The forearm of a robot turns about its own length. This piece links its reducer to the forearm casting. Distances run forward from the elbow's face, angles from the left, upward.
- Reducer: flange Ø84, 7 thick, with screw heads to 10; Ø64 housing to 17; output face at 20 with a Ø48 pilot, twelve M3 on Ø40 from 15°, Ø4 dowel hole at radius 20, 0°.
- Seal ring: Ø89 bore, 4 deep, open toward the elbow, starting at 2.
- Forearm: face at 43, Ø98, with a Ø66 socket 4 deep; six M5 screws come from its side on Ø84 from 0°; Ø4 dowel hole at radius 42, 90°.
- Cable tube: Ø17 through the middle, flange Ø32, three M3 on Ø25.
- Zeroing: a 4 mm key lies across the seam on the right, 46.5 from the axis, 8 mm into this piece.
- Loads: 34 N m of twist, 137 of bending.
- 300 a year.

All its fits lie on one axis, so the neck is turned from 6061-T6, from both ends, then drilled and painted outside.

Toward the elbow it is a cup of 86 mm bore, which passes over the reducer's Ø84 flange and hides it. The cup's floor stops 1 mm short of the reducer's fixed housing. A step at its mouth forms the seat for the seal ring.

A 7 mm web bolts to the reducer's output. Its M3 heads are reached from the front through a Ø56 bore, which also takes the cable tube's flange. Under 137 N m of bending the most loaded M3 sees about 2 × 137 / (12 × 0.020) = 1.1 kN.

Round that bore the wall is about 20 mm thick, enough for M5 threads 14 mm deep on Ø84. A spigot 3 mm long, 0.12 mm under Ø66, centres the forearm. Outside, the neck grows from Ø96 to Ø98 to run into the casting. The key's slot is milled across its rear edge.

The part in build123d (millimetres):

```python
"""Forearm neck. z runs forward along its axis, with the elbow's face at z = 104; x points left and y up."""

import math
from collections import namedtuple
from build123d import *

LEAD_IN = 0.5
WIDE_PLAY = 0.12
PRESS = 0.02
Thread = namedtuple("Thread", "pitch core clear head key")
METRIC = {3: Thread(0.5, 2.5, 3.4, 5.5, 2.5), 4: Thread(0.7, 3.3, 4.5, 7, 3), 5: Thread(0.8, 4.2, 5.5, 8.5, 4),
          6: Thread(1, 5, 6.6, 10, 5), 8: Thread(1.25, 6.8, 9, 13, 6), 10: Thread(1.5, 8.5, 11, 16, 8), 12: Thread(1, 11, 12.5, 18, 10)}
SEAM = 2  # gap between two links
ELBOW_NOSE = 104
NECK_FROM, NECK_TO, NECK_R = ELBOW_NOSE + SEAM, 147, 48
CONE_R = 49
Reducer = namedtuple("Reducer", "od thick pcd count screw start body nose below out_z out_d out_pcd out_count out_screw race proud shaft reach bore in_pcd in_screw", defaults=(0, 0, 0))
REDUCER = {1: Reducer(147, 11, 132, 12, 5, 15, 115, 115, 32.5, 25, 88, 72, 12, 5, 88, 3, 54, 39.5, 36, 45, 4),
           2: Reducer(130, 10, 120, 12, 5, 15, 110, 70, 5, 53, 84, 66, 8, 8, 84, 3, 14, 27),
           3: Reducer(101, 7, 93, 12, 4, 15, 85, 56, 3, 37.5, 66, 52, 12, 5, 66, 3, 14, 25),
           4: Reducer(84, 7, 74, 12, 3, 15, 64, 64, 28.5, 20, 48, 40, 12, 3, 48, 3, 32, 35.5, 19, 25.5, 3),
           5: Reducer(72, 8, 65, 8, 3, 22.5, 58, 30, 2, 29.5, 40, 32, 6, 3, 40, 3, 8, 17),
           6: Reducer(60, 5, 70, 4, 4, 45, 58, 52, 18, 22, 57, 47, 6, 3, 40, 9, 8, 41)}  # square flange
PILOT = 2  # depth of the recess that centres a piece on a reducer
CLOCK_DOWEL = (4, 8)
TUBE = {1: (34, 30, 95, 60, 48), 4: (17, 15, 76, 32, 25)}  # outside, bore, length, flange, bolt circle
LIP_RING = {1: (172, 6), 4: (89, 4)}
LIP_WALL = 1.5
ZERO_PIN, ZERO_DEPTH, ZERO_SLOT_FLOOR = 4, 6, 46.5
WEB = {2: 9, 3: 7, 4: 7, 5: 4}  # wall that is screwed to a reducer's output
NECK_PCD, NECK_SPIGOT, NECK_BORE, SPIGOT_LENGTH = 84, 66, 56, 3
SLOT_COUNT = 6


def block(u0, u1, v0, v1, r):
    """A rectangle with round corners, as an outline."""
    return [(u0 + r, v0 + r, r), (u1 - r, v0 + r, r), (u1 - r, v1 - r, r), (u0 + r, v1 - r, r)]


def ring(diameter, count, centre=(0, 0), start=0):
    turns = [math.radians(start + 360 * k / count) for k in range(count)]
    return [(centre[0] + diameter / 2 * math.cos(t), centre[1] + diameter / 2 * math.sin(t)) for t in turns]


def arcs(outline):
    """Start, middle and end of the outline's arc on each of its discs."""
    pairs = zip(outline, outline[1:] + outline[:1])
    leave = [math.atan2(b[1] - a[1], b[0] - a[0]) - math.acos((a[2] - b[2]) / math.dist(a[:2], b[:2])) for a, b in pairs]
    found = []
    for k, (u, v, r) in enumerate(outline):
        turn = (leave[k] - leave[k - 1]) % math.copysign(math.tau, r)
        found.append([(u + r * math.cos(leave[k - 1] + f * turn), v + r * math.sin(leave[k - 1] + f * turn)) for f in (0, 0.5, 1)])
    return found


def wrap(outline):
    if len(outline) == 1:
        return Face(Wire.make_circle(outline[0][2], Plane(origin=outline[0][:2])))
    bows = arcs(outline)
    return Face(Wire([edge for k, bow in enumerate(bows) for edge in (Edge.make_line(bows[k - 1][2], bow[0]), Edge.make_three_point_arc(*bow))]))


def way(side):
    """The direction "+X", "-Y" and so on. On a side, u and v are the other two axes in their order, and levels count outward."""
    return Vector(*(int(side[0] + "1") * (side[1] == axis) for axis in "XYZ"))


def view(side, level):
    plane = {"X": Plane.YZ, "Y": Plane.XZ, "Z": Plane.XY}[side[1]]
    return Plane(way(side) * level, plane.x_dir, plane.z_dir)


def spot(side, level, u=0, v=0):
    return view(side, level).from_local_coords((u, v, 0))


def facing(side, level, u=0, v=0, inward=False):
    """A frame on that side, with its z outward or inward and its x along u."""
    return Plane(spot(side, level, u, v), view(side, 0).x_dir, way(side) * (-1 if inward else 1)).location


def prism(side, outline, start, end, taper=0, mode=Mode.ADD):
    return extrude(view(side, start) * wrap(outline), abs(end - start), dir=way(side) * math.copysign(1, end - start), taper=taper, mode=mode)


def turned(*points, at=Location(), mode=Mode.ADD):
    """A body of revolution about z from (radius, z) corners."""
    section = Face(Wire.make_polygon([(r, 0, z) for r, z in points]))
    return revolve(at * section, Axis.Z.located(at), mode=mode)


Cut = namedtuple("Cut", "name side outline top floor kind cored", defaults=("pocket", 0))
Holes = namedtuple("Holes", "name side level spots d depth kind", defaults=("drill",))


def centred(width, height, r, centre=(0, 0)):
    return block(centre[0] - width / 2, centre[0] + width / 2, centre[1] - height / 2, centre[1] + height / 2, r)


def drill_size(holes):
    return {"drill": holes.d, "ream": round(holes.d - 0.2, 1)}.get(holes.kind) or METRIC[holes.d].core


def drilled_depth(holes):
    """How deep the full diameter of the drill goes under a blind thread or a reamed hole."""
    return holes.depth + (3 * METRIC[holes.d].pitch if holes.kind == "tap" else 1)


def machine(*features):
    """Takes cuts and holes out of the piece that is being built."""
    for f in features:
        if isinstance(f, Holes):
            shape = [(0, 0.5), (f.d / 2, 0.5), (f.d / 2, -f.depth), (0, -f.depth)]
            if f.kind in ("tap", "ream"):
                core = drill_size(f) / 2
                shape[3:] = [(core, -f.depth), (core, -drilled_depth(f)), (0, -drilled_depth(f) - 0.6 * core)]
            add([turned(*shape, at=facing(f.side, f.level, *at), mode=Mode.PRIVATE) for at in f.spots], mode=Mode.SUBTRACT)
        elif f.kind in ("fit", "line"):
            u, v, r = f.outline[0]
            turned((0, 0), (r + LEAD_IN, 0), (r, -LEAD_IN), (r, f.floor - f.top), (0, f.floor - f.top), at=facing(f.side, f.top, u, v), mode=Mode.SUBTRACT)
        else:
            prism(f.side, f.outline, f.floor, f.top, mode=Mode.SUBTRACT)


def output_spots(j, centre=(0, 0)):
    return ring(REDUCER[j].out_pcd, REDUCER[j].out_count, centre, 180 / REDUCER[j].out_count)


def output_dowel(j, centre=(0, 0)):
    return ring(REDUCER[j].out_pcd, 1, centre)


def dowel_hole(side, level, spots, depth=CLOCK_DOWEL[1] / 2 + 0.5, d=CLOCK_DOWEL[0]):
    return Holes("dowel hole", side, level, spots, d, depth, "ream")


NECK_SPOTS, NECK_DOWEL = ring(NECK_PCD, SLOT_COUNT), ring(NECK_PCD, 1, start=90)


def clearance(name, side, level, spots, screw, depth):
    return Holes(name, side, level, spots, METRIC[screw].clear, depth)


def tube_spots(j):
    return ring(TUBE[j][4], 3)


NECK_WEB = ELBOW_NOSE + REDUCER[4].out_z
NECK_HOLES = [clearance("output screws", "+Z", NECK_WEB + WEB[4], output_spots(4), 3, WEB[4]),
              dowel_hole("+Z", NECK_WEB + WEB[4], output_dowel(4), WEB[4] + 0.5, CLOCK_DOWEL[0] - PRESS), dowel_hole("+Z", NECK_TO, NECK_DOWEL, d=CLOCK_DOWEL[0] - PRESS),
              Holes("tube threads", "+Z", NECK_WEB + WEB[4], tube_spots(4), 3, WEB[4], "tap through"),
              Holes("forearm threads", "+Z", NECK_TO, NECK_SPOTS, 5, 14, "tap")]
NECK_SLOT = Cut("J4 zero slot", "-X", centred(ZERO_PIN, 2 * ZERO_DEPTH + ZERO_PIN, 1.9, (0, NECK_FROM)), CONE_R, ZERO_SLOT_FLOOR)
NECK_MOUTH, NECK_LEDGE = LIP_RING[4][0] / 2, NECK_FROM + LIP_RING[4][1]
NECK_PROFILE = [(TUBE[4][0] / 2 + 0.1, NECK_WEB), (REDUCER[4].out_d / 2, NECK_WEB), (REDUCER[4].out_d / 2, NECK_WEB - PILOT + LEAD_IN), (REDUCER[4].out_d / 2 + LEAD_IN, NECK_WEB - PILOT),
                (NECK_MOUTH - LIP_WALL, NECK_WEB - PILOT), (NECK_MOUTH - LIP_WALL, NECK_LEDGE), (NECK_MOUTH, NECK_LEDGE), (NECK_MOUTH, NECK_FROM + LEAD_IN), (NECK_MOUTH + LEAD_IN, NECK_FROM),
                (NECK_R, NECK_FROM), (CONE_R, NECK_TO), ((NECK_SPIGOT - WIDE_PLAY) / 2, NECK_TO),
                ((NECK_SPIGOT - WIDE_PLAY) / 2, NECK_TO + SPIGOT_LENGTH - LEAD_IN), (NECK_SPIGOT / 2 - LEAD_IN, NECK_TO + SPIGOT_LENGTH),
                (NECK_BORE / 2, NECK_TO + SPIGOT_LENGTH), (NECK_BORE / 2, NECK_WEB + WEB[4]), (TUBE[4][0] / 2 + 0.1, NECK_WEB + WEB[4])]

with BuildPart() as neck:
    turned(*NECK_PROFILE)
    machine(*NECK_HOLES, NECK_SLOT)

result = neck.part
```
